Design the post that carries one end of a robot's cable hose. It screws into an M36 x 1.5 thread through a 10 mm thick aluminium wall and holds, 128 mm above that wall, a hose gland with an M32 x 1.5 thread 14 mm long; an 18 mm bundle of leads must pass from end to end, its plugs threaded through one at a time. The moving hose may pull sideways with 100 N at the gland's top, 33.5 mm above the post. It stands in the open where people grab it, indoors, and 1,200 are needed a year.

A round, hollow, threaded part in plain view suits turning from stainless 304 tube: it needs no paint that hands would wear off.

The outside is 45 mm, which leaves over 6 mm of wall round the M32 thread. The bore is 28 mm, 10 mm more than the bundle, which leaves room to thread a plug past the leads. The lower spigot is 12 mm long with a 3 mm relief behind its thread. The post's shoulder therefore seats flat, and 7 mm of thread engages in the wall. The upper socket is 20 mm deep, also with a relief, so the gland's 14 mm never bottoms.

The pull gives 100 N x 161.5 mm = 16 N·m at the wall. The weakest section is the relief, 33.8 mm outside and 28 inside, where that makes 8 MPa.

Two flats, 42 mm across and 15 mm high, take a spanner. Above them is a 42 mm waist, 60 mm long.

Cut square, the flats would end above and below in sharp edges, where hands close on the post. The step from the socket to the bore would be sharp too, and the plugs and leads are drawn over it. All these edges therefore have a 0.3 mm chamfer.

The part in build123d (millimetres):

```python
"""Post."""

from build123d import *

LEAD_IN = 0.5
EDGE = 0.3  # chamfer on edges that hands or leads meet
POST_D = 45
POST_WAIST = 42
POST_H = 128
WAIST_FROM = 49
WAIST_TO = 109
FLAT_FROM = 28
FLAT_TO = 43
FLAT_AF = 42
POST_M, POST_SPIGOT, POST_BORE, POST_SOCKET = 36, 12, 28, 20
POST_RELIEF, POST_RELIEF_D, SOCKET_RELIEF_D = 3, 33.8, 32.4  # behind the threads
GLAND_M = 32


def turned(*profile):
    """A profile of (radius, z) points revolved about z."""
    face = Face(Wire.make_polygon([(r, 0, z) for r, z in profile]))
    return Solid.revolve(face, 360, Axis.Z)


r, waist, spigot, core, c = POST_D / 2, POST_WAIST / 2, POST_M / 2, POST_BORE / 2, LEAD_IN
socket, relief, undercut = POST_H - POST_SOCKET, POST_RELIEF_D / 2, SOCKET_RELIEF_D / 2
with BuildPart() as flats:  # what is milled off for the spanner, with the chamfers at both ends
    add(turned((0, FLAT_FROM), (r - EDGE, FLAT_FROM), (r + EDGE, FLAT_FROM - 2 * EDGE),
               (r + EDGE, FLAT_TO + 2 * EDGE), (r - EDGE, FLAT_TO), (0, FLAT_TO)))
    Box(FLAT_AF, 2 * POST_D, 2 * POST_H, mode=Mode.SUBTRACT)
with BuildPart() as post:
    add(turned((core + 1, -POST_SPIGOT), (spigot - 1, -POST_SPIGOT), (spigot, 1 - POST_SPIGOT), (spigot, -POST_RELIEF), (relief, -POST_RELIEF), (relief, 0),
               (r, 0), (r, WAIST_FROM - c), (r - c, WAIST_FROM), (waist, WAIST_FROM), (waist, WAIST_TO), (r - c, WAIST_TO), (r, WAIST_TO + c),
               (r, POST_H - c), (r - c, POST_H), (GLAND_M / 2, POST_H), (GLAND_M / 2, socket + POST_RELIEF),
               (undercut, socket + POST_RELIEF), (undercut, socket), (core + EDGE, socket), (core, socket - EDGE), (core, 1 - POST_SPIGOT)))
    add(flats.part, mode=Mode.SUBTRACT)

result = post.part
```
